- Joins the low middle of a tram bogie's cross beam to a high wing that rests on springs; the middle hangs from two of these.
- Datum: bogie centre, and heights from the car's zero plane.
- Below: a steel sole plate with its top at 187, 300 wide along the track, reaching 545 out. The beam's 12 mm side plates end at 505 out.
- Above: the wing's flat underside at 560.
- The springs push the wing up at 660 out.
- Each side carries 65 kN standing, and half as much again on rough track.
- Room across the car: the body's swinging leg reaches 484 out, and a spring seat begins at 555.
- Make 240 a year.

The pull isn't the problem; the offset is. The springs act 135 outside the plate's middle, so 65 kN bends it with 8.8 kN m, from the beam up to the wing. A plate 300 wide and 40 thick has a section modulus of 80,000 mm³, which gives 110 MPa, plus 5 from the pull, and about 170 on rough track. At 20 thick, with the same outer face, bending alone would reach some 405 MPa standing, over the yield of S355.

So it is a plain block, 300 x 373 x 40, plasma-cut from S355. It stands between 505 and 545 out, which leaves 21 to the swinging leg and 10 to the spring seat. Straight edges give full-width welds to sole and wing.

The model, in FreeCAD:

```python
"""Bolster riser, drawn lying flat: x runs along the track from the bogie's centre, y up from the sole's top at 187, z outward from 505."""

import FreeCAD as App
import Part
from FreeCAD import Vector

BEAM_T = 12
BOLSTER_HALF = 150
BOLSTER_LOW = 175
RISER = (505, 545)
WING_Z = 560


def make_bolster_riser():
    return Part.makeBox(2 * BOLSTER_HALF, WING_Z - BOLSTER_LOW - BEAM_T, RISER[1] - RISER[0], Vector(-BOLSTER_HALF, 0, 0))


result = make_bolster_riser()
Part.show(result)
```
